Six short uprights a year are needed for the frame of a submersible, all in one vehicle. Each joins an upper rail to a lower one.

The rails are 20 mm square aluminium tubes, one straight above the other, with 65 mm between their facing sides. The upright is welded to both, which closes its ends. Other members of the same width may be welded to its sides, but at least one side stays free.

Loads are small: take 160 N along the upright, and separately 65 N sideways at one end with the other held.

The vehicle is trimmed to float only about half a kilogram light. So no upright may hold more than 2 ml of air when it dives, or of water when it is lifted out. It works upright, in pool water down to 12 m.

This is a 65 mm length of 20 x 20 x 3 mm tube in 6061-T6. It has the rails' width, so faces lie flush and the weld runs straight.

The sideways case governs: 65 N x 65 mm = 4.2 N m on a section modulus of about 1,010 mm³ is 4 MPa.

What matters more is air. The inside holds 14 x 14 x 65 mm, or 13 ml; six sealed uprights would add 76 g of lift that comes and goes with any leak. Two 4 mm holes let nearly all of it out, one near each end: air leaves through the upper and water drains through the lower. They go through one wall only, which must be turned to a free side before welding, or a member could cover a hole. Each is 8 mm from its end, which leaves 6 mm of metal between hole and weld and traps 14 x 14 x 6 mm, or 1.2 ml.

The tube is sawn square and drilled before welding, then anodised with the frame, so the dye bath drains through the same holes.

The part in build123d (millimetres):

```python
"""Post, drawn lying along x with its middle at the origin; the drilled wall is at +y."""

from build123d import *

TUBE, TUBE_WALL, TUBE_R = 20, 3, 1
TOP_Z = 392
AFT_Z = 307
POST_L = TOP_Z - AFT_Z - TUBE
FLOOD_HOLE = 4
FLOOD_EDGE = 8


def section(points):
    """A turned piece's half section, from (radius, z) points."""
    with BuildSketch(Plane.XZ) as half:
        with BuildLine():
            Polyline(*points, close=True)
        make_face()
    return half.sketch


def box_tube(plane, w, h, wall, r):
    with BuildSketch(plane) as tube:
        RectangleRounded(w, h, r)
        Rectangle(w - 2 * wall, h - 2 * wall, mode=Mode.SUBTRACT)
    return tube.sketch


def through(at, along, d, length):
    return {"at": at, "along": along, "d": d, "depth": length + 0.3 * d + 1}


def drill(holes):
    """Cuts the holes into the piece that is being built. A hole's depth is that of the drill's point."""
    cutters = []
    for hole in holes:
        r, depth = hole["d"] / 2, hole["depth"]
        mouth = [(r, -1)]
        if "tap" in hole:
            mouth = [(hole["tap"] / 2, -1), (hole["tap"] / 2, hole["tap_depth"]), (r, hole["tap_depth"])]
        if "countersink" in hole:
            mouth = [(hole["countersink"] / 2, 0), (r, hole["countersink"] / 2 - r)]
        half = section([(0, mouth[0][1]), *mouth, (r, depth - 0.6 * r), (0, depth)])
        cutters.append(Plane(hole["at"], z_dir=hole["along"]) * Solid.revolve(half.face(), 360, Axis.Z))
    add(cutters, mode=Mode.SUBTRACT)


def post_holes(length):
    return [through((end * (length / 2 - FLOOD_EDGE), TUBE / 2, 0), (0, -1, 0), FLOOD_HOLE, TUBE_WALL) for end in (-1, 1)]


length = POST_L
holes = post_holes(POST_L)

with BuildPart() as tube:
    extrude(box_tube(Plane.YZ, TUBE, TUBE, TUBE_WALL, TUBE_R), length / 2, both=True)
    drill(holes)

result = tube.part
```
